- Carries the top of one rear link on the head of a linkage knee, for a 125 kg wearer. There is one on each side, since a damper's rod swings between them.
- Distances from the knee's middle plane: the head's cheek lies from 10 to 16 mm, with a reamed 7.00 mm hole.
- The link turns on a bush of 8.02 mm bore, from 16.15 to 21.5 mm.
- A front link passes at 23 mm, and the rod needs everything inside 7 mm.
- The part goes in from outside, after the link is in place. It must hold the link on and can't work loose.
- Load: up to 1.4 kN across the link at toe-off, reversing as the heel strikes.
- Two a leg, 4,000 a year.

A through pin would block the damper's rod, so this is a short cantilever with three diameters, turned in 420, hardened and ground.

The inner end is 7.04 mm, a 0.04 mm press in the cheek. The journal is 7.97 mm, which runs in the bush and butts against the cheek at 16 mm, so the press stops at the right depth. Both pass through the bush from outside. A head 12 mm across and 0.85 mm thick keeps the link on. It ends at 22.4 mm, 0.6 mm short of the front link.

The load acts 2.8 mm outside the cheek: 1,400 N x 2.8 mm / 34 mm³ = 115 MPa at the step.

A press alone might creep under a reversing load. A groove just inside the cheek, 4 mm at its root, takes an E-clip. The end stops at 8 mm, clear of the rod.

The part in CadQuery (millimetres):

```python
"""Trunnion."""

import cadquery as cq

RUN = 0.05  # running clearance, on diameter
SPIGOT_PRESS = 0.04


def seal_groove(r, root, z, width):
    return [(r, z - width / 2), (root, z - width / 2), (root, z + width / 2), (r, z + width / 2)]


PIN_D = 7.97
ROCKER_X = (11.5, 16)
REAR_LINK_X = (17, 21.5)
TRUNNION_SEAT, TRUNNION_END, TRUNNION_HEAD, CLIP = 7, 8, (REAR_LINK_X[1] + RUN, 22.4), (4, 9, 0.7)  # the clip's groove, outside, thickness
CLIP_ROOM = (10, -7.5)  # the fork is wider there, and the damper's hood passes through it: half its width, and its top
CLIP_X = CLIP_ROOM[0] - CLIP[2] - 0.1
_r = (TRUNNION_SEAT + SPIGOT_PRESS) / 2
TRUNNION = [(0, TRUNNION_END), (_r - 0.3, TRUNNION_END), (_r, TRUNNION_END + 0.3), *seal_groove(_r, CLIP[0] / 2, CLIP_X + 0.4, 0.8), (_r, ROCKER_X[1]), (PIN_D / 2, ROCKER_X[1]),
            (PIN_D / 2, TRUNNION_HEAD[0]), (6, TRUNNION_HEAD[0]), (6, TRUNNION_HEAD[1] - 0.3), (5.7, TRUNNION_HEAD[1]), (0, TRUNNION_HEAD[1])]

result = cq.Workplane("XZ").polyline(TRUNNION).close().revolve(360, (0, 0), (0, 1))
```
